A furnace zone 175 mm tall has 28 upright heating spirals, each threaded on an alumina tube. We need the piece that closes the zone's end and holds the tubes' ends; the same piece serves top and bottom, 240 a year.

From the furnace axis and the zone's foot:

- tubes 8 mm in diameter and 172 mm long, standing on the zone's foot, on a radius of 133 mm, the first at 80.3° from +x and the rest clockwise every 12.41°;
- spirals from 14.5 to 160.5 mm up, wire 1.8 mm thick;
- a retort 216 mm in diameter, which may hang slightly off centre, passes through the middle;
- a fibre cylinder, 250 mm inside and 310 mm outside, from 10 to 165 mm up, with the spirals in flutes open to its bore; its top 6 mm are cut back to 284 mm inside, which leaves a rim 13 mm wide; the piece is cemented to each of its ends;
- outer lining from radius 155.5 mm.

The tubes are threaded in from above after both ends are closed. Their feet are then cemented into the lower piece, and the finished heater is lowered into the furnace whole. They must stay upright even if a wire breaks, and be free to lengthen. Wire temperature is 1,050 °C, and the next zone's weight rests on top.

The ring sits against live, glowing wire, so it is ceramic fibre board. Flat board can be milled and drilled without a forming tool.

It is 250 mm inside, 17 mm clear of the retort, and 310 mm outside, which spreads the weight of the zone above. The thickness is 10 mm. The lowest wire surface lies 13.6 mm above the zone's foot, so 3.6 mm stays free.

All 28 holes go right through at 8.2 mm, so a tube slides in from above with 0.1 mm of play all round. In the lower ring a tube is held over the full 10 mm, and its foot is cemented: the hole is open below, and a loose tube would drop out when the heater is lifted. In the upper ring its end reaches 7 mm in, and the last 3 mm are left for growth. Between hole and bore 3.9 mm of board remain, enough to keep a tube from leaning toward the retort.

CAD program (CadQuery, mm):

```python
"""Module ring. Closes an end of the module, and holds the ends of the support tubes."""

from math import asin, cos, degrees, radians
import cadquery as cq

CAVITY_D = 250
MODULE_D = 310
WIRE_D = 1.8
SPIRAL_D = 14
SPIRALS = 28
COIL_R = 133
SPIRAL_R = (SPIRAL_D - WIRE_D) / 2
SPIRAL_STEP = 360 / (SPIRALS + 1)  # one place at the back stays empty: the thermocouples pass there, 14 from the nearest wire
COIL_START = 90 - SPIRAL_STEP + degrees(asin(SPIRAL_R / COIL_R / cos(radians(SPIRAL_STEP))))  # the two tails lie evenly about x = 0
MODULE_RING_T = 10
SUPPORT_HOLE = 8.2

result = (
    cq.Workplane("XY")
    .circle(MODULE_D / 2)
    .circle(CAVITY_D / 2)
    .extrude(MODULE_RING_T)
    .faces(">Z")
    .workplane(origin=(0, 0, 0))
    .polarArray(COIL_R, COIL_START, -SPIRAL_STEP, SPIRALS, fill=False)
    .hole(SUPPORT_HOLE)
)
```
